In a taping machine a toothed belt turns a sprocket that pulls carrier tape forward step by step. Design the shaft that joins the belt's pulley to the sprocket. Positions are in mm from the housing's rear face, positive toward the operator.

- Bearings: two of type 698 (8 × 19 × 6, inner ring 11.5 outside), at 0 to 6 and 26 to 32. The shaft must keep their inner rings apart.
- Pulley: bore 8, from −17 to 0, with an M4 set screw at −4.5. The belt runs at −12.5 on a pitch radius of 15.3.
- Sprocket: bore 8, from 32 to 48.4, with an M4 set screw at 43.
- Both must come off again after their screws have been tightened.
- Peak torque is 2.3 N m, so the belt pulls with 2.3 / 0.0153 = 150 N.
- Guards leave room from −20 to 54.
- Dry indoor air; 120 a year.

Three steps do the job: 8 for the pulley and first bearing, 10 between the bearings, and 8 for the second bearing and the sprocket. The middle part is 20 long, exactly the distance between the inner rings, so its shoulders space them. At 10 it stays inside the rings' 11.5 and cannot rub on the outer ones.

The belt pulls 15.5 outside the first bearing's middle. Bending there is 150 N × 15.5 mm / 50 mm³ = 46 MPa, low enough for 303 stainless steel, which machines well and needs no coating.

Each end has a flat 0.5 deep under its set screw. The screw's burr stays below the round surface, so pulley and sprocket still slide off. The shaft is 65.4 long and ends level with both.

It is turned from bright bar. Both journals are ground in one holding, so that the sprocket runs true to its bearings, and the flats are milled last.

CAD program (FreeCAD, mm):

```python
"""Feed shaft."""

import FreeCAD as App
import Part
from FreeCAD import Vector

BEARINGS = {"6001": (12, 28, 8, 17.1), "6902": (15, 28, 7, 19.2), "698": (8, 19, 6, 11.5), "686": (6, 13, 5, 8.2),  # bore, outside, width, inner ring
            "695": (5, 13, 4, 7.6), "623": (3, 10, 4, 5.2)}
TAPE_PLAY = 0.4
HOLE_EDGE = 1.75
REAR_Y = 10
HOLE_Y = REAR_Y - TAPE_PLAY / 2 - HOLE_EDGE
PULLEY_L = 16
SPROCKET_HUB = (20, 12)
PIN = (1, 0.9, 1.5)
FEED_HOUSING_Y = 44
FEED_HOUSING_L = 32
SPROCKET_FACE = FEED_HOUSING_Y - HOLE_Y + PIN[1] / 2  # from the housing's rear face


def turn(steps, start=0, edge=0.3):
    """Revolves (diameter, length) steps about z, with both outer ends chamfered."""
    points, z = [], start
    for d, length in steps:
        points += [(d / 2, z), (d / 2, z + length)]
        z += length
    first, last = points[0][0], points[-1][0]
    points = [(first - edge, start), (first, start + edge), *points[1:-1], (last, z - edge), (last - edge, z)]
    points = [(0, start), *points, (0, z), (0, start)]
    profile = Part.Face(Part.makePolygon([Vector(x, 0, z) for x, z in points]))
    return profile.revolve(Vector(0, 0, 0), Vector(0, 0, 1), 360)


def flat(shaft, x, z):
    """A flat for a set screw on the +x side of a shaft."""
    return shaft.cut(Part.makeBox(10, 20, z[1] - z[0], Vector(x, -10, z[0])))


FEED_FLAT = BEARINGS["698"][0] / 2 - 0.5
FEED_JOURNALS = [(-PULLEY_L - 1, BEARINGS["698"][2]), (FEED_HOUSING_L - BEARINGS["698"][2], SPROCKET_FACE + SPROCKET_HUB[1])]

d, ((start, rear), (front, end)) = BEARINGS["698"][0], FEED_JOURNALS
piece = turn([(d, rear - start), (d + 2, front - rear), (d, end - front)], start=start)
piece = flat(piece, FEED_FLAT, (start, -1))
piece = flat(piece, FEED_FLAT, (SPROCKET_FACE, end))

result = piece.removeSplitter()
Part.show(result)
```
